Design the hollow shaft of a robot joint's motor. Positions in mm run rearward from the floor of the output flange's pocket; the shaft must not touch that floor.

- 1.5–5.5: grease seal for a 25 shaft, pushed on over the front end
- 6.5–18.5: wave generator, bore 26 H6, must run true within 0.01
- 21.5–25.5: grease seal for 28
- 27–34 and 71–78: ball bearings, bore 30
- 52–70: rotor, bore 33
- 81–87.5: brake disc, square hole 25.3, corners rounded to 28.1 across
- 92.5–99.5: encoder ring, bore 25; another ring, which turns separately, starts at 100.1

A tube 19.96 across passes through the middle and turns at another speed. Peak torque is 2.5 N·m, speed 3,030 rpm, thrust 160 N rearward. 1,200 a year.

Torque is no problem: at the generator's seat, 26 mm outside and 21.5 inside, 2.5 N·m gives about 1.4 MPa. The bore decides the shaft. At 21.5 it clears the tube by 0.77 mm and leaves 1.7 mm of wall under the encoder ring.

A 37 mm collar stops the rotor. From there the diameters only fall toward both ends, so every neighbour slides on over smaller seats. The shaft is 98.5 long and ends 0.8 mm short of the pocket's floor.

I turn it from heat-treated 42CrMo4. The seal lips rub at up to π × 0.028 × 3,030 / 60 = 4.4 m/s, so their lands are induction hardened. Lands, bearing seats and generator seat are then ground. The generator's seat is 26.02, for a press fit.

Four milled flats, 25.2 across, drive the brake disc with 0.05 mm of play on each. The front end tapers at 25° from 25 to 22.5 mm and leads the front seal's lip on. The seal for 28 has no such lead-in, as the step before it stops the generator: on the bare shaft its lip would climb from 26.02 to 28 mm over a 0.3 mm chamfer, whose edge can cut it. So it goes on before the generator, over a thin fitting sleeve, 26.1 mm inside and 28.2 outside, that reaches back to the step and tapers to 25 ahead of the shaft's nose. The sleeve stands 0.1 mm proud of the land, so the lip drops past the chamfer; then the sleeve comes off forward.

The model, in FreeCAD:

```python
"""Large motor shaft. z runs rearward; the floor of the output flange's pocket lies at z = -65.5."""

import math
import FreeCAD as App
import Part
from FreeCAD import Vector

EDGE = 0.3  # chamfer on small shafts and thin rings
SLIP = 0.02  # radial clearance of a sliding seat
BOND = 0.03  # radial gap of a bonded seat
PRESS = 0.02  # interference of dowels, plugs and wave generators


class LARGE:
    # Size 25 hat-type strain wave gear with crossed roller bearing, its wave generator bored H6 to the shaft
    gear_z, spline, race, brim, cam = -60, 10, 23, 3, 12
    # Frameless motor, its plates, bearings (6806), and the seals on both sides of the gear
    front, boss_length, winding, winding_room, rear_z, rear = 4, 21, 5, 1.5, 12, 4
    bearing, seal, nose_seal = (15, 21, 7), (14, 17.5, 4), (12.5, 16, 4)
    nose_drop, cam_seat, shaft_bore, rotor_seat, flat = 2.5, 13, 10.75, 16.5, 12.6
    # Brake
    brake_height = 16


class NOSE:  # the shaft's land in the nose seal, and the lead-in cone beyond it (DIN 3760)
    land, angle = 2, 25


SPRING_ROOM = 1  # 0.85 to 1.4 at the limits of housing, plates, shaft and bearings
BEARING_FIT = 0.003
REAR_RECESS = 1
RING_ROOM = 0.5

j = LARGE

# levels along the axis
j.race_z = j.gear_z + j.spline
j.brim_z = j.race_z + j.race
j.front_z = j.brim_z + j.brim
j.shoulder = j.front_z + j.front
j.stack_z = j.shoulder + j.winding_room + j.winding
j.rear_top = j.rear_z + j.rear
j.brake_z = j.rear_top - REAR_RECESS
j.brake_top = j.brake_z + j.brake_height
j.spring_z = j.brake_z - 1.5 - SPRING_ROOM
j.seal_z = j.front_z - j.boss_length + 1
j.bearing_z = (j.seal_z + j.seal[2] + 1.5, j.spring_z - j.bearing[2])  # the front one deep in the flexspline, close to the wave generator
j.bearing_top = j.bearing_z[0] + j.bearing[2]
j.cam_z = j.gear_z + 1
j.cone_z = j.gear_z - NOSE.land
j.shaft_z = j.cone_z - round(j.nose_drop / 2 / math.tan(math.radians(NOSE.angle)), 1)
j.encoder_z = j.brake_top - 4
j.shaft_top = j.brake_top + 2.8


def half_section(corners):
    """The half section of a round piece, from corners (r, z) or (r, z, edge): edge is a chamfer."""
    points = []
    for i, (r, z, *edge) in enumerate(corners):
        corner = Vector(r, 0, z)
        if edge:
            for near in (corners[i - 1], corners[i + 1]):
                along = (Vector(near[0], 0, near[1]) - corner).normalize()
                points.append(corner + along * edge[0])
        else:
            points.append(corner)
    return Part.Face(Part.makePolygon(points + [points[0]]))


def ground_seats(j):
    """Radius, from and to: land of the nose seal, wave generator's seat, land of the shaft seal, and both bearing seats.
    The shaft seal passes the step before its land on a fitting sleeve."""
    cam_top, bearing = j.cam_z + j.cam, j.bearing[0] + BEARING_FIT
    return [(j.nose_seal[0], j.cone_z, j.cam_z), (j.cam_seat + PRESS / 2, j.cam_z, cam_top), (j.seal[0], cam_top, j.bearing_z[0] - 0.5), (bearing, j.bearing_z[0] - 0.5, j.bearing_top),
            (bearing, j.bearing_z[1], j.spring_z + 1)]


def brake_seat(j):
    """From and to; four flats on it drive the brake disc."""
    return j.spring_z + 1, j.encoder_z - RING_ROOM


def encoder_seat(j):
    return j.nose_seal[0] - SLIP


def shaft_outline(j):
    """From the front: lead-in cone, four ground seats, rotor stop and seat, rear bearing seat, brake seat, encoder seat."""
    (land, *_), *front, (bearing, low, high) = ground_seats(j)
    stop, brake, step = j.rotor_seat + 2, j.seal[0] - SLIP, brake_seat(j)[1]
    return [(j.shaft_bore, j.shaft_z), (land - j.nose_drop / 2, j.shaft_z), (land, j.cone_z), (land, j.cam_z),
            *(corner for r, z0, z1 in front for corner in ((r, z0, EDGE), (r, z1))),
            (j.rotor_seat, j.bearing_top), (j.rotor_seat, j.stack_z - 2), (stop, j.stack_z - 2), (stop, j.stack_z), (j.rotor_seat - BOND, j.stack_z), (j.rotor_seat - BOND, low, EDGE),
            (bearing, low), (bearing, high, EDGE), (brake, high), (brake, step, EDGE), (encoder_seat(j), step), (encoder_seat(j), j.shaft_top, EDGE), (j.shaft_bore, j.shaft_top)]


low, high = brake_seat(j)
shaft = half_section(shaft_outline(j)).revolve(Vector(0, 0, 0), Vector(0, 0, 1), 360)
around = Part.makeCylinder(j.rotor_seat + 2, high - low, Vector(0, 0, low))
square = Part.makeBox(2 * j.flat, 2 * j.flat, high - low, Vector(-j.flat, -j.flat, low))

result = shaft.cut(around.cut(square)).removeSplitter()
Part.show(result)
```
